We need 72,800 of these a year, 91 to a motor. Bonded in a pile they form the fixed iron core of a 24-pole motor whose magnets turn outside it on a 124 mm inner diameter. At 300 rpm the field alternates at 60 Hz.

The pile is shrunk on a hub of 74.07 mm that carries its heat away, over a 4 mm wide key that stands up to radius 38.5. There are 27 coils, one to a tooth, each of 60 turns of 0.56 mm wire wound by needle from outside. A moulded insulator at each end is located by two 1.9 mm pegs at radius 40.5, 93.3° to either side of the key; their distance scatters by 0.25 mm each way. Peak torque is 28 N m for the whole pile, about 0.3 N m for each piece.

At this number a progressive die pays, and punching bore and rim at its last station keeps the two concentric. M270-35A, 0.35 mm thick, keeps iron loss low at 60 Hz. After bonding, the bore is ground to 74 H6 for the shrink fit. The sheet is therefore punched with a bore of 73.8 mm, which leaves 0.1 mm all round for grinding. A bore punched at the full 74 mm would leave nothing to grind, and any metal taken off it would come out of the 0.07 mm interference. The pile is held by its rim for grinding, so that the bore stays concentric with it.

The rim is 123 mm, which leaves an air gap of 0.5 mm. The teeth have parallel sides 6 mm apart, so the flux density stays even along them and the slot widens outward for the wire. At 1.8 T in a tooth, half the flux turns each way through the 5 mm ring behind it, at about 1.1 T. The slots open 2.2 mm at the rim to let the winding needle in.

The keyway is 4.04 mm wide and reaches radius 38.8. One peg gets a round 2 mm hole. The other gets a slot of 2 × 2.6 mm in line with both, which takes up the scatter and still fixes the angle.

The part in build123d (millimetres):

```python
"""Stator lamination. A round hole locates each end insulator by one peg, and a slot clocks it by the other."""

from math import cos, radians, sin, tan
from build123d import *

SLIP = 0.04
SLOTS = 27
SLOT_ANGLE = 360 / SLOTS
SHEET_T = 0.35
STATOR_ID, STATOR_OD = 74, 123
GRINDING = 0.1              # all round: the bonded pile's bore is ground out to STATOR_ID, H6
TOOTH_W, SLOT_ROOT, SLOT_NECK, SLOT_OPENING, SLOT_R = 6, 42, 59.5, 2.2, 0.5
KEY_W = 4
KEYWAY_TOP = 38.8
PEG_R = 40.5
PEG_TEETH = (-7, 7)
PEG_HOLE_D = 2
PEG_TRAVEL = 0.3            # each way, in the far peg's slot: the moulded pegs' distance scatters by 0.25 against the sheet's


def polar(r, angle):
    return r * cos(radians(angle)), r * sin(radians(angle))


PEG_SPOTS = [polar(PEG_R, k * SLOT_ANGLE) for k in PEG_TEETH]
PEG_SLOT = [(PEG_SPOTS[1][0], PEG_SPOTS[1][1] + side * PEG_TRAVEL) for side in (-1, 1)]      # its ends, in line with the two pegs


def slot_corners():
    """One side of a slot that lies along +x: root, neck of the tooth, opening, and a point beyond the rim."""
    half = radians(SLOT_ANGLE / 2)
    root, neck = ((x, x * tan(half) - TOOTH_W / 2 / cos(half)) for x in (SLOT_ROOT, SLOT_NECK))
    return [root, neck, (SLOT_NECK, SLOT_OPENING / 2), (STATOR_OD / 2 + 0.6, SLOT_OPENING / 2)]


def slot_outline():
    side = slot_corners()
    with BuildSketch() as sketch:
        Polygon(*[(x, -y) for x, y in side], *side[::-1], align=None)
        fillet([v for v in sketch.vertices() if abs(v.Y) > SLOT_OPENING / 2 + 0.01], SLOT_R)
    return sketch.sketch


def toothed_ring(inner_d, outer_d):
    with BuildSketch() as sketch:
        Circle(outer_d / 2)
        Circle(inner_d / 2, mode=Mode.SUBTRACT)
        with PolarLocations(0, SLOTS, SLOT_ANGLE / 2):
            add(slot_outline(), mode=Mode.SUBTRACT)
    return sketch.sketch


with BuildPart() as sheet:
    extrude(toothed_ring(STATOR_ID - 2 * GRINDING, STATOR_OD), SHEET_T)
    Box(KEYWAY_TOP, KEY_W + SLIP, SHEET_T, align=(Align.MIN, Align.CENTER, Align.MIN), mode=Mode.SUBTRACT)
    with Locations(PEG_SPOTS[0]):
        Hole(PEG_HOLE_D / 2)
    with BuildSketch():
        SlotCenterPoint(PEG_SPOTS[1], PEG_SLOT[1], PEG_HOLE_D)
    extrude(amount=SHEET_T, mode=Mode.SUBTRACT)

result = sheet.part
```
